Barrel of a double-acting air cylinder in a welding clamp.

- Piston: for a 32 mm bore, 12 mm thick, 30.3 mm stroke, with a rubber seal and an acetal guide band
- Both ends: a cap with an external M34 × 1 thread, from 2 to 7 mm off its shoulder behind a relief, then a 31.9 mm land with an O-ring 29 × 2 whose groove starts at 10.5 mm; each cap reaches 14.5 mm in
- A buffer stands 1.7 mm proud of the rear cap
- The caps seat on the barrel's end faces, and no other part ties them together
- Width available: 40 mm
- Pressure: 6 bar at most, oil-free air, so 482 N pulls along the barrel
- One million strokes; weld spatter outside
- 1,200 a year

Adding up what lies inside gives the length: 2 × 14.5 + 12 + 30.3 + 1.7 = 73 mm. Both ends are faced square, since the caps seat on them.

I start from drawn 6061-T6 tube, which saves boring out solid bar. The outside is 37.5 mm and the bore 32 mm, honed for the seal and hard anodised against wear.

Each end has an M34 × 1 thread 7 mm long, then a relief 2 mm long and 34.2 mm across. There the wall is thinnest, at 1.65 mm. The pull gives under 3 MPa there. Even if air passed the O-ring, hoop stress would be only 0.6 × 34.2 / (2 × 1.65) = 6 MPa, so handling and thread depth set the wall, not pressure.

The thread is larger than the bore: about 32.9 mm at its crests, so the piston seal clears it and the O-rings, 33 mm across, barely touch. A cone 1.3 mm long then squeezes them in. It ends 10.3 mm from the face, just before the O-ring's place.

The model, in build123d:

```python
"""Cylinder tube."""

from build123d import *

FINE = 1                                                                # pitch of the tube's threads
BORE = 32
TUBE_D = 37.5
TUBE_L = 73
TUBE_THREAD = 34
TUBE_THREAD_L = 7
THREAD_RELIEF = 2
SEAL_LEAD, TUBE_RELIEF_D = 1.3, 34.2        # cones that the seals ride up
MOUTH = [(TUBE_THREAD / 2, 0), (TUBE_THREAD / 2, TUBE_THREAD_L), (TUBE_RELIEF_D / 2, TUBE_THREAD_L), (TUBE_RELIEF_D / 2, TUBE_THREAD_L + THREAD_RELIEF),
         ((TUBE_THREAD - FINE) / 2, TUBE_THREAD_L + THREAD_RELIEF), (BORE / 2, TUBE_THREAD_L + THREAD_RELIEF + SEAL_LEAD)]


def outline(corners, plane=Plane.XY, radius=0):
    """A sketch through the corners, each rounded by its own radius or else by the common one."""
    with BuildSketch(plane) as sketch:
        Polygon(*[corner[:2] for corner in corners], align=None)
        for a, b, *own in corners:
            if own or radius:
                fillet(sketch.vertices().sort_by_distance((a, b, 0))[0], own[0] if own else radius)
    return sketch.sketch


def turned(profile):
    """A piece that is one profile turned about z."""
    with BuildPart() as piece:
        revolve(outline(profile, Plane.XZ), Axis.Z)
    return piece.part


outside = [(TUBE_D / 2, TUBE_L), (TUBE_D / 2, 0)]

result = turned([*MOUTH, *[(r, TUBE_L - z) for r, z in reversed(MOUTH)], *outside])
```
